- Sits on the end of a conveyor's drive shaft. It works a switch once a turn, to show that the belt is moving, and keeps the gearmotor on the shaft.
- Datum: the shaft's axis and the outer end of the gearmotor's hollow shaft, bore 28 mm, outside 45 mm. The solid shaft ends 1 mm inside it, with an M8 thread on its axis. The torque limiter's setting nut, 64 mm across corners, sits round the hollow shaft and ends flush with it.
- A 3 mm spring pin, 8.5 mm off the axis, stands 6 mm out of the hollow shaft's end.
- The switch has a roller 4 mm wide, 3.5 to 7.5 mm from the datum face. Its tip is 27 mm from the axis when free, switches at 30 mm and reaches its end at 33 mm. It presses with about 8 N.
- Room: 45 mm radius, 29 mm outward.
- About 6 rpm, both ways. Reversing must not loosen the bolt.
- Endwise load: at most the gearmotor's weight, about 180 N.
- Under a hood. Yearly quantity 300.

The shaft's end needs a large washer anyway, and a round washer bolted off centre is also a cam. One part then does both jobs, and its round edge works the switch equally well in either direction.

The disc is 60 mm in diameter with its bolt hole 2 mm off centre, so its edge passes the switch between 28 and 32 mm from the axis. The roller switches halfway, always stays in touch and keeps 1 mm before its end stop.

It is turned from C45 bar. All turned faces share one centre; only the two holes are off it, drilled in a jig, so no eccentric turning is needed.

At 10 mm thick, the edge covers the roller's track with 2 mm to spare outside, up to its chamfer. The face spans the 28 mm bore and clamps on the hollow shaft's end.

The bolt hole is 8.4 mm. A second hole, 3.5 mm, takes the pin, which turns the cam in both directions so that the bolt doesn't have to.

The model, in FreeCAD:

```python
"""Cam. An eccentric end washer: it keeps the gearmotor on the shaft and works the motion switch once a turn.

The origin is the disc's centre, on the face that meets the hollow shaft; z points outward. The shaft's axis lies at x = 2.
"""

import FreeCAD as App
import Part
from FreeCAD import Vector

EDGE = 0.5
M8 = 8
CLEARANCE = {M8: 8.4}
CAM_D = 60
CAM_T = 10
CAM_LIFT = 4
CAM_PIN_HOLE = 3.5
CAM_PIN_X = -8.5

cam = Part.makeCylinder(CAM_D / 2, CAM_T)
cam = cam.makeChamfer(EDGE, [e for e in cam.Edges if isinstance(e.Curve, Part.Circle)])

shaft_x = CAM_LIFT / 2
shaft_hole = Part.makeCylinder(CLEARANCE[M8] / 2, CAM_T + 2, Vector(shaft_x, 0, -1))
pin_hole = Part.makeCylinder(CAM_PIN_HOLE / 2, CAM_T + 2, Vector(shaft_x + CAM_PIN_X, 0, -1))
cam = cam.cut(shaft_hole).cut(pin_hole)

result = cam
Part.show(result)
```
